Design the turning stub that joins a pool cleaner to its hose. Measure from the face of the slip washer it runs on (x = 0), toward the hose.

The washer is 41.6 mm outside, 32.6 mm inside. A fixed nut surrounds the stub's inner end: bore 42.7 mm, then a lip at x = 3.8 whose opening is 39.7 mm, narrowing to 39.0 mm where the nut ends at x = 16.5. The stub must turn freely in it with some end play, and go in before the nut.

The hose's cuff starts at x = 17.5. Inside it are rings at 9, 13 and 17 mm from its mouth, 38.2 to 38.1 mm in diameter, and a last one of 37.1 mm at 37 mm. Each may vary by 0.3 mm either way. The hose's first corrugation, 36.2 mm inside, is 44 mm from the mouth. The owner pushes the cuff on by hand, and it should not creep off over a season.

Lifting the cleaner by the hose pulls with 60 N. Suction reaches 0.3 bar, in chlorinated water. A 15 mm ball must pass. 20,000 a year.

The stub must hold its diameter for years under the cuff's squeeze, so I use rigid PVC, which also bears chlorine. It is injection moulded. The groove for the cuff's last ring is an undercut, and to strip out of a whole cavity the rigid tip would have to shrink by 2%, so two slides form the spigot and open sideways. Their seams must be free of flash, for the spigot has only 0.2 mm a side where the nut ends. The core's side of the mould forms the face that runs on the washer, so no parting line crosses it.

A flange 42.2 mm across and 3 mm thick runs on the washer and leaves 0.8 mm of end play under the lip. A 60 N pull bears on some 160 mm² of flange, which is 0.4 MPa.

The spigot tapers from 38.6 mm at the cuff's mouth to 37.9 mm near its tip, so at the drawn sizes the first three rings stretch by about 0.2 mm in diameter and grip. The last ring drops into a groove 0.4 mm deep. It lies there unstretched, and so cannot creep loose. I hold the spigot's diameter to 0.14 mm either way. With the loosest cuff on the slimmest spigot the first three rings then have 0.24 mm of play and do not grip, but the last still catches by 0.33 mm in diameter. That stops the cuff from creeping, but I have not shown that so small a catch bears the 60 N lift. Before the mould is made, turn a stub to the slimmest size from PVC bar and pull the loosest cuff on it with 60 N. If the cuff slips off, the land between the groove and the tip must stand higher, and the tightest cuff must still go on by hand. A short cone at the tip leads the cuff on.

The bore is about 32 mm, no obstacle to the 15 mm ball.

The model, in OpenSCAD:

```openscad
/*
Hose swivel, drawn about X in the cleaner's own frame: the slip washer's face, x = 0 in the brief, is at X = 471.5 here, and X runs toward the hose.

The cuff's last ring drops into the groove, where it lies unstretched and so cannot creep loose.
*/

$fn = 96;

BORE_DRAFT = 0.52;
BOSS_END = 469;
INSERT_T = 1.5;
WASHER_T = 1;
SWIVEL_FLANGE_T = 3;
SWIVEL_FLANGE_R = 21.1;
SWIVEL_BORE_R = 16.3;
SPIGOT_R = 19.3;              // 38.6 at the nut to 37.8 at the tip, for a 38 mm (1 1/2 inch) pool hose cuff
SPIGOT_END = 531;
SPIGOT_CATCH = 0.4;           // a groove takes the cuff's last ring
SPIGOT_FLANK = 25;
SPIGOT_LEAD = [3, 0.75];
SPIGOT_GROOVE = [0.9, 0.6];   // its floor, before and behind the ring's middle
SPIGOT_FILLET = 0.3;
NUT_END = 488;
HOSE_GAP = 1;
CUFF_GROOVES = [9, 13, 17, 37];
WASHER_X = BOSS_END + INSERT_T;
SWIVEL_X = WASHER_X + WASHER_T;
HOSE_X = NUT_END + HOSE_GAP;
SPIGOT_GROOVE_X = HOSE_X + CUFF_GROOVES[3];

function spigot_r(x) = SPIGOT_R - (x - HOSE_X) * tan(BORE_DRAFT);

// A ring about X from [x, radius] points.
module turned(profile) {
    rotate([0, 90, 0])
        rotate_extrude()
            polygon([for (p = profile) [p[1], p[0]]]);
}

collar = SWIVEL_X + SWIVEL_FLANGE_T;
ring = SPIGOT_GROOVE_X;
lead = SPIGOT_END - SPIGOT_LEAD[0];
flank = SPIGOT_CATCH / tan(SPIGOT_FLANK);
groove_floor = spigot_r(ring) - SPIGOT_CATCH;
start = ring - SPIGOT_GROOVE[0];
end = ring + SPIGOT_GROOVE[1];
groove = [
    [start - flank, spigot_r(start - flank)],
    [start, groove_floor],
    [end, groove_floor],
    [end + flank, spigot_r(end + flank)]
];

// The fillet runs from the collar's face onto the drafted spigot.
fillet_x = collar + SPIGOT_FILLET;
fillet_y = spigot_r(fillet_x) + SPIGOT_FILLET / cos(BORE_DRAFT);
fillet_steps = 12;
fillet = [
    for (i = [0:fillet_steps])
        let (a = 180 + i * (90 - BORE_DRAFT) / fillet_steps)
            [fillet_x + SPIGOT_FILLET * cos(a), fillet_y + SPIGOT_FILLET * sin(a)]
];

turned(concat(
    [
        [SWIVEL_X, SWIVEL_BORE_R + 0.4],
        [SWIVEL_X, SWIVEL_FLANGE_R],
        [collar, SWIVEL_FLANGE_R]
    ],
    fillet,
    groove,
    [
        [lead, spigot_r(lead)],
        [SPIGOT_END, spigot_r(lead) - SPIGOT_LEAD[1]],
        [SPIGOT_END, SWIVEL_BORE_R - 0.2]
    ]
));
```
